The claw of a classroom robot arm is built on a flat plate 3 mm thick. A pair of these feet, one on each side of the plate, fixes it square to the end face of the forearm.
- Datum: the forearm's end face and the plate's middle plane.
- Plate: two M3 screws, 10 mm apart across the arm, 9.5 mm ahead of the end face, pass through both feet and the plate.
- End face: one M3 screw for each foot, 7 mm from the plate's middle plane.
- The plate's rear edge is 4 mm ahead of the end face.
- Together the pair holds 0.16 N m, which tries to tip the plate up or down.
- Screw heads are 5.6 mm across and must be reachable.

We need 3,000 a year. Mass counts, because it hangs at the end of the arm.

With one foot above the plate and one below, the tipping moment becomes a pull on one end screw and a push on the other foot: 0.16 / 0.014 = 11 N. That is little, so 1.5 mm sheet will do. The pull acts about 4.75 mm from the screw, which bends the 20 mm wide sole by 54 N mm: 54 / 7.5 = 7 MPa.

Each foot is an L of 5052, laser-cut and bent once, with a 13 mm leg on the plate and an 11 mm sole on the forearm. The inside radius equals the sheet. The outside of the bend ends 3 mm from the end face, so it clears the plate's edge by 1 mm.

The sole's hole is 5.5 mm up from the leg's back, and its edge is only 0.9 mm from the bend. Cut in the flat it would be pulled out of round, so it's drilled after bending. The sole's upper corners are rounded to 6 mm, and tumbling takes off the edges.

The model, in FreeCAD:

```python
"""Claw foot. Leg on z = 0 along +x, the sole up at x = 0.
x = 0 is the forearm's end face; z = 0 is the plate's face, 1.5 mm from its middle plane."""

import FreeCAD as App
import Part
from FreeCAD import Vector
import math

HOLE_CIRCLE = 14             # between the two end-face screws, one for each foot
M3_HOLE = 3.2
CORNER_R = 2
PLATE = 3
FOOT_T, FOOT_W, FOOT_L, FOOT_H, FOOT_R = 1.5, 20, 13, 11, 6
FOOT_SCREW_X, FOOT_SCREW_PITCH = 9.5, 10
FOOT_SCREWS = [(FOOT_SCREW_X, j * FOOT_SCREW_PITCH / 2) for j in (-1, 1)]


def l_section(length, height, thickness):
    """Sheet bent to an L, with its corner at the origin and an inside radius of one thickness."""
    c = 2 * thickness            # centre of both bend radii, in x and z
    outer = c - 2 * thickness * math.sqrt(0.5)
    inner = c - thickness * math.sqrt(0.5)
    a, b = Vector(c, 0, 0), Vector(length, 0, 0)
    d, e = Vector(length, 0, thickness), Vector(c, 0, thickness)
    f, g = Vector(thickness, 0, c), Vector(thickness, 0, height)
    h, i = Vector(0, 0, height), Vector(0, 0, c)
    edges = [
        Part.LineSegment(a, b).toShape(),
        Part.LineSegment(b, d).toShape(),
        Part.LineSegment(d, e).toShape(),
        Part.Arc(e, Vector(inner, 0, inner), f).toShape(),
        Part.LineSegment(f, g).toShape(),
        Part.LineSegment(g, h).toShape(),
        Part.LineSegment(h, i).toShape(),
        Part.Arc(i, Vector(outer, 0, outer), a).toShape(),
    ]
    return Part.Face(Part.Wire(edges))


def side_corners(shape):
    """Edges with their middle on one of the two sides of the foot."""
    return [e for e in shape.Edges if abs(abs(e.CenterOfMass.y) - FOOT_W / 2) < 1e-4]


section = l_section(FOOT_L, FOOT_H, FOOT_T).translated(Vector(0, -FOOT_W / 2, 0))
p = section.extrude(Vector(0, FOOT_W, 0))
p = p.makeFillet(FOOT_R, [e for e in side_corners(p) if abs(e.CenterOfMass.z - FOOT_H) < 1e-4])
p = p.makeFillet(CORNER_R, [e for e in side_corners(p) if abs(e.CenterOfMass.x - FOOT_L) < 1e-4])
for x, y in FOOT_SCREWS:
    p = p.cut(Part.makeCylinder(M3_HOLE / 2, FOOT_T + 2, Vector(x, y, -1)))
p = p.cut(Part.makeCylinder(M3_HOLE / 2, FOOT_T + 2,
                            Vector(-1, 0, (HOLE_CIRCLE - PLATE) / 2), Vector(1, 0, 0)))

result = p
Part.show(result)
```
